A trailer's battery stands in a flat steel tray under a plastic hood, and one strap over the top must keep both down; ten a year. Battery and hood together are 201 mm wide and rise 202 mm above the tray. The tray has two 6.6 mm holes for M6 bolts, 246 mm apart and centred on the battery. Between strap and hood goes a foam pad, 120 × 30 mm and 8 mm thick, to be squeezed to 5.5 mm. On rough ground the pack pulls upward with about 50 N. Rain and paint get everywhere, and the battery comes out for service.

Two bolts and a hat-shaped strap let the battery out quickly. I bend it from 30 × 2 mm flat bar, as wide as the pad. It needs only four bends, which a hand bender makes without special tools.

The inside is 202 mm wide, so it slips over the hood with 0.5 mm a side and also steadies it. The inside height is 207.5 mm. With the feet bolted flat on the tray, that leaves exactly 5.5 mm for the pad, and nobody has to judge how tight is tight.

50 N through the pad bends the top span with 25 N × 71 mm = 1.8 N m, about 90 MPa in S235. The feet reach 135 mm from the middle, which puts 12 mm of steel beyond each bolt's centre. The holes are drilled after bending, and the strap is zinc-plated.

CAD program (build123d, mm):

```python
"""Battery strap."""

from build123d import *

CLEAR = {3: 3.2, 4: 4.5, 5: 5.5, 6: 6.6, 8: 9, 12: 13}  # clearance holes
BATTERY = (195, 130, 160)
HOOD_H = 42
HOOD_WALL = 2.5
HOOD_PLAY = 0.5
HOOD_HALF = BATTERY[0] / 2 + HOOD_PLAY + HOOD_WALL
TRAY_L = 270
STRAP_T, STRAP_R, STRAP_W, STRAP_BOLTS, STRAP_PLAY = 2, 2, 30, 246, 0.5
PAD_GAP = 5.5
STRAP_H = BATTERY[2] + HOOD_H + PAD_GAP
STRAP_HALF = HOOD_HALF + STRAP_PLAY

foot, top, outer = TRAY_L / 2, STRAP_H, STRAP_HALF + STRAP_T
with BuildPart() as strap:
    with BuildSketch(Plane.XZ) as hat:
        Polygon((0, top), (STRAP_HALF, top), (STRAP_HALF, 0), (foot, 0), (foot, STRAP_T), (outer, STRAP_T), (outer, top + STRAP_T), (0, top + STRAP_T), align=None)
        for corner, radius in (((STRAP_HALF, top), STRAP_R), ((outer, STRAP_T), STRAP_R), ((STRAP_HALF, 0), STRAP_R + STRAP_T), ((outer, top + STRAP_T), STRAP_R + STRAP_T)):
            fillet(hat.vertices().sort_by_distance(corner)[0], radius)
        mirror(about=Plane.YZ)
    extrude(amount=STRAP_W / 2, both=True)
    with GridLocations(STRAP_BOLTS, 0, 2, 1):
        Hole(CLEAR[6] / 2)

result = strap.part
```
